- Lifts a drill's spindle assembly, about 3 kg, when the operator lets go of the feed handles.
- Acts on the feed shaft, whose pinion has a pitch radius of 12.75 mm. The shaft turns 270 degrees over the full stroke.
- Inner anchor: the shaft's 12 mm end, with a 1 mm slot right across it.
- Outer anchor: a 1 mm slit in the 1 mm wall of a round cap, 48 mm inside and coaxial with the shaft. The cap can be set round in quarter turns to preload the spring.
- Axial room between the cap's floor and the casting: 18 mm.
- Needs at least 0.45 N m with the spindle up. Above 1 N m at the bottom, feeding feels heavy.
- 5,000 yearly, for thousands of strokes each.

Lifting 3 kg takes 3 x 9.81 x 0.01275 = 0.38 N m, and the rest overcomes friction. The torque must rise little over 270 degrees, which calls for a long strip wound up well beforehand.

A flat spiral fits the shallow cap. The strip is 14 mm wide, which leaves about 2 mm free at each side, and 0.7 mm thick. Twelve and a half turns make about 1.17 m of strip, so the rate is about 71 N mm per radian. Wound one and a quarter turns, it gives 0.55 N m at the top and 0.89 N m at the bottom. Bending stress there is 6 x 890 / (14 x 0.7²) = 780 MPa, which hardened spring steel bears.

The coils lie 0.5 mm apart when free. The inner end is a straight tab through the shaft's slot, and the outer end bends outward through the cap's slit, so neither needs a fastener. The strip is coiled soft, then hardened and tempered.

The part in CadQuery (millimetres):

```python
"""Return spring."""

import math
import cadquery as cq

SPRING_W, SPRING_T, SPRING_R, SPRING_STEP, SPRING_HALVES = 14, 0.7, 7.5, 0.6, 25  # 0.56 to 0.9 N m, at 490 to 780 MPa
SPRING_START = (-4, 0)
SPRING_MOVES = [SPRING_R + 2.5, (90, 1.5), *[(180, SPRING_R + k * SPRING_STEP) for k in range(SPRING_HALVES)], (-90, 1.5), 3.2]


def sin(degrees):
    return math.sin(math.radians(degrees))


def cos(degrees):
    return math.cos(math.radians(degrees))


def strip(start, heading, moves, t, plane="XZ"):
    """The edge of a bent strip. Its middle line goes on by a length, or bends by (degrees to the left, radius)."""

    def beside(station, off):
        x, y, angle = station
        return x - sin(angle) * off, y + cos(angle) * off

    stations, middles = [(*start, heading)], []
    for move in moves:
        x, y, heading = stations[-1]
        if isinstance(move, tuple):
            turn, radius = move[0], math.copysign(move[1], move[0])
            centre = beside(stations[-1], radius)
            middle, end = [(*beside((*centre, heading + turn * f), -radius), heading + turn * f) for f in (0.5, 1)]
        else:
            middle, end = None, (x + cos(heading) * move, y + sin(heading) * move, heading)
        middles.append(middle)
        stations.append(end)

    def draw(outline, middle, end, off):
        if middle is None:
            return outline.lineTo(*beside(end, off))
        return outline.threePointArc(beside(middle, off), beside(end, off))

    outline = cq.Workplane(plane).moveTo(*beside(stations[0], t / 2))
    for middle, end in zip(middles, stations[1:]):
        outline = draw(outline, middle, end, t / 2)
    outline = outline.lineTo(*beside(stations[-1], -t / 2))
    for middle, end in zip(middles[::-1], stations[-2::-1]):
        outline = draw(outline, middle, end, -t / 2)
    return outline.close()


spring = strip(SPRING_START, 0, SPRING_MOVES, SPRING_T, "XY").extrude(SPRING_W)

result = spring
```
